We need a guide for each end of a track's idler axle, to hold the axle and let it move for tightening and changing the belt. Datum: the axle's running position, x toward the drive pulley, y up.

- The axle end is 17 mm in diameter. An M6 thread crosses it along x, 6 mm from the side plate, for a fully threaded M6 × 50 cap screw that is turned from the outer end.
- Travel: at least 3 mm outward and 16 mm inward, so that the belt comes off.
- The guide is fixed to a flat side plate, 4 mm thick at one end of the axle and 5 mm at the other. Both plates have 6.6 mm holes at (-20, 13) and (34, -13), for M6 × 16 screws.
- The turning idler's end face is 16 mm from the plate.
- Belt pull: 525 N per guide, along +x.

It works in water and grit. Yearly need: 800.

The axle must slide along x, yet stay put under 525 N. I use a 12 mm plate of 6061-T6, laser-cut, with its threads and cross hole made in a jig. It leaves 4 mm to the idler and gives the fixing screws 11 to 12 mm of thread.

The slot is 17.3 mm wide, 0.3 over the axle, and lets it move 5 mm outward and 20 mm inward. The tightening screw passes a 6.6 mm hole in the outer edge, which leaves 2.7 mm of metal on each side. Its head bears on that edge, 28 mm from the datum, at about 525 / 44 = 12 MPa. With the axle fully in, the screw still holds 10 mm of its thread. A web 14 mm thick closes the slot behind the head.

The outline is 70 × 40 mm. The fixing threads go right through, so either face can lie on a plate and one shape serves both ends of the axle.

CAD program (OpenSCAD, mm):

```openscad
// Tension block.

$fn = 96;
eps = 0.01;

CLEAR = [[3, 3.4], [4, 4.5], [5, 5.5], [6, 6.6], [8, 9]];
B6003 = [17, 35, 10];
// tension block, about the idler's axis
BLOCK_T = 12;
BLOCK_H = 40;
BLOCK_OUT = 28;
BLOCK_IN = 42;
BLOCK_SLOT = [-5, 20];  // travel of the axle, of which the belt needs 16 inward to come off
BLOCK_SCREWS = [[-20, 13], [34, -13]];  // fixing holes

module block_profile() {
    difference() {
        offset(r = 3) offset(delta = -3)
            translate([-BLOCK_OUT, -BLOCK_H / 2])
                square([BLOCK_IN + BLOCK_OUT, BLOCK_H]);
        hull()
            for (x = BLOCK_SLOT)
                translate([x, 0]) circle(d = B6003[0] + 0.3);
        for (p = BLOCK_SCREWS)
            translate(p) circle(d = 6);
    }
}

module block() {
    difference() {
        linear_extrude(BLOCK_T) block_profile();
        translate([-BLOCK_OUT - eps, 0, BLOCK_T / 2])
            rotate([0, 90, 0])
                cylinder(d = lookup(6, CLEAR), h = BLOCK_OUT + eps);
    }
}

block();
```
